Three places on each robot arm, one on the turret and two on the upper arm, need something to hold the cable conduit down on a flat face. The conduit is 28 mm across and sits in a split rubber block. The block is 33 mm wide and 33.4 mm high above the face. It has a lip at each end, 2 mm proud at the sides and 1.6 mm on top, with 16 mm between the lips. Each face has two M5 threads, 59 mm apart, one each side of the block and in line with its middle. The conduit tugs with about 20 N when the arm moves fast. Fitters open these whenever a cable is changed. That makes 900 a year.

A strap bent like a hat does the whole job in one piece. It is laser cut from 1.5 mm DC01, bent on the brake and zinc plated, so 900 a year need no press tool.

Inside it is 33 mm wide and 33 mm high. The rubber stands 0.4 mm higher, so tightening the two screws squeezes it on to the conduit. The strap is 16 mm wide and drops between the rubber's lips, which stop it from sliding along and cover the cut edges of its top and legs. The edges of the feet stay bare, so the blank is deburred all round before it is bent.

The feet reach 36.5 mm each side of the middle, with 5.5 mm holes 59 mm apart. That keeps the screw heads nearly 6 mm clear of the bends. The inside bend radius is 1.5 mm, equal to the sheet.

CAD program (CadQuery, mm):

```python
"""Harness clamp."""

import cadquery as cq

CLEAR = {3: 3.4, 4: 4.5, 5: 5.5, 6: 6.6, 8: 9, 10: 11, 16: 18}
SHEET_T, BEND_R = 1.5, 1.5
HARNESS_SADDLE = (33, 33, 16, 59)


def saddle(width, height, length, pitch, size):
    """A strap bent like a hat, with its feet on z = 0 along x."""
    t, end = SHEET_T, pitch / 2 + 7
    inner, outer = width / 2, width / 2 + t
    strap = (
        cq.Workplane("XZ")
        .polyline([
            (-end, 0), (-inner, 0), (-inner, height), (inner, height), (inner, 0), (end, 0),
            (end, t), (outer, t), (outer, height + t), (-outer, height + t), (-outer, t), (-end, t),
        ])
        .close()
        .extrude(length / 2, both=True)
    )
    for u, v, r in ((inner, 0, BEND_R + t), (outer, t, BEND_R), (inner, height, BEND_R), (outer, height + t, BEND_R + t)):
        strap = (
            strap.edges("|Y")
            .filter(lambda e: abs(abs(e.Center().x) - u) < 0.01 and abs(e.Center().z - v) < 0.01)
            .fillet(r)
        )
    return (
        strap.copyWorkplane(cq.Workplane("XY", origin=(0, 0, t)))
        .pushPoints([(-pitch / 2, 0), (pitch / 2, 0)])
        .hole(CLEAR[size], t)
    )


result = saddle(*HARNESS_SADDLE, 5)
```
